- Lifts a multirotor when turning anticlockwise, seen from above.
- Diameter 254 mm, pitch about 127 mm, three blades.
- Datum: the shaft axis and the motor's seat face.
- Shaft: 5 mm, standing 14.5 mm proud of the seat. A lock nut 6 mm high, with an 11.5 mm flange, clamps the hub.
- Seat: metal, a toothed ring from 9 to 14 mm in diameter.
- Bell: 37 mm across, turns with the propeller. Its face lies 1.5 mm behind the seat out to 32 mm in diameter, then slopes to 4 mm behind it at the rim.
- On half the motors the seat is above the propeller, so either hub face may meet seat or nut.
- Full load: 32 N of thrust and 0.54 N m at 14,000 rpm.
- Outdoors, -20 to +40 °C.
- 4,000 a year, plus spares.

Twisted blades in thousands, all alike for balance, call for injection moulding. I choose PA6-GF30 for stiffness.

The blade angle falls from 27 degrees at 20 mm radius to 9 at the tip, close to a constant 127 mm pitch from 70 mm radius outward. The chord peaks at 23 mm. Thickness, measured along the axis, falls from 3.4 mm near the hub to 0.9 mm at the tip, and 0.6 mm edges let the mould fill. Close to the hub the trailing edges dip below its lower face, and clear the bell by about 0.9 mm.

A blade weighs about 4.5 g, centred 52 mm out. At full speed it pulls 0.0045 x 0.052 x 1,466² = 503 N. Over about 30 mm² at the hub that is 17 MPa, before bending.

The hub is 14 mm across and 7.5 mm high, so hub and nut take 13.5 of the shaft's 14.5 mm. Both faces are flat, for mounting either way. Six tapered pockets, 5.5 mm deep and open at the lower face, thin its heavy wall to about 1.1 mm on each side, against sinks.

The part in CadQuery (millimetres):

```python
"""Propeller CCW.

z = 0 is the hub's lower face. It lies on the seat where the motor is below; where the motor is above, the seat is at z = 7.5.
"""

import math
import cadquery as cq

BLADES, HUB_D, HUB_H, HUB_BORE, BLADE_EDGE, CAMBER = 3, 14, 7.5, 5.1, 0.6, 0.04
CORES, CORE_R, CORE_D, CORE_TIP_D, CORE_DEPTH = 6, 4.8, 2.2, 1.9, 5.5  # pockets under the hub
BLADE = [(4, 9.5, 20, 3.8, 3.4, 0), (12, 13.5, 26, 3.4, 3.3, 0), (20, 18.5, 27, 3, 2.6, 0), (30, 22, 24.5, 2.6, 2.1, 0),
         (42, 23, 21, 2.3, 2.4, 0), (55, 22, 18, 2.1, 2.7, -0.5), (70, 20, 15.5, 1.9, 3, -1), (85, 17, 13, 1.7, 3.2, -1),
         (100, 13.5, 11.5, 1.4, 3.2, -0.5), (112, 9.5, 10, 1.2, 3.1, 0), (121, 6, 9.5, 1, 3, 0.5), (127, 2.5, 9, 0.9, 3, 1)]


def turned(point, angle):
    """A point of the plan, turned about the origin."""
    c, s = math.cos(math.radians(angle)), math.sin(math.radians(angle))
    return (point[0] * c - point[1] * s, point[0] * s + point[1] * c)


def blade_section(row, hand):
    """The back and the face of a blade at one radius, each from the trailing to the leading edge."""
    r, chord, angle, thick, height, lead = row
    back, face = [], []
    for s in (0, 0.2, 0.4, 0.6, 0.78, 0.92, 1):
        y, z = turned(((s - 0.5) * chord, 0), angle)
        z += height + 4 * CAMBER * chord * s * (1 - s)
        half = BLADE_EDGE / 2 + (thick - BLADE_EDGE) * 1.3 * s * math.sqrt(1 - s)
        back.append((r, hand * (y + lead), z + half))
        face.append((r, hand * (y + lead), z - half))
    return back, face


def hub_cores():
    core = cq.Solid.makeCone(CORE_D / 2, CORE_TIP_D / 2, CORE_DEPTH)
    return (
        cq.Workplane("XY")
        .polarArray(CORE_R, 180 / CORES, 360, CORES)
        .eachpoint(lambda loc: core.moved(loc))
    )


hand = 1

sections = []
for row in BLADE:
    back, face = ([(y, z) for _, y, z in side] for side in blade_section(row, hand))
    section = (
        cq.Workplane("YZ", origin=(row[0], 0, 0))
        .spline(back)
        .lineTo(*face[-1])
        .spline(face[-2::-1], includeCurrent=True)
        .close()
    )
    sections.append(section.val())
blade = cq.Workplane(obj=cq.Solid.makeLoft(sections))

prop = cq.Workplane("XY").circle(HUB_D / 2).extrude(HUB_H)
for i in range(BLADES):
    prop = prop.union(blade.rotate((0, 0, 0), (0, 0, 1), i * 360 / BLADES))
prop = prop.cut(cq.Workplane("XY").circle(HUB_BORE / 2).extrude(HUB_H))
prop = prop.cut(hub_cores())

result = prop
```
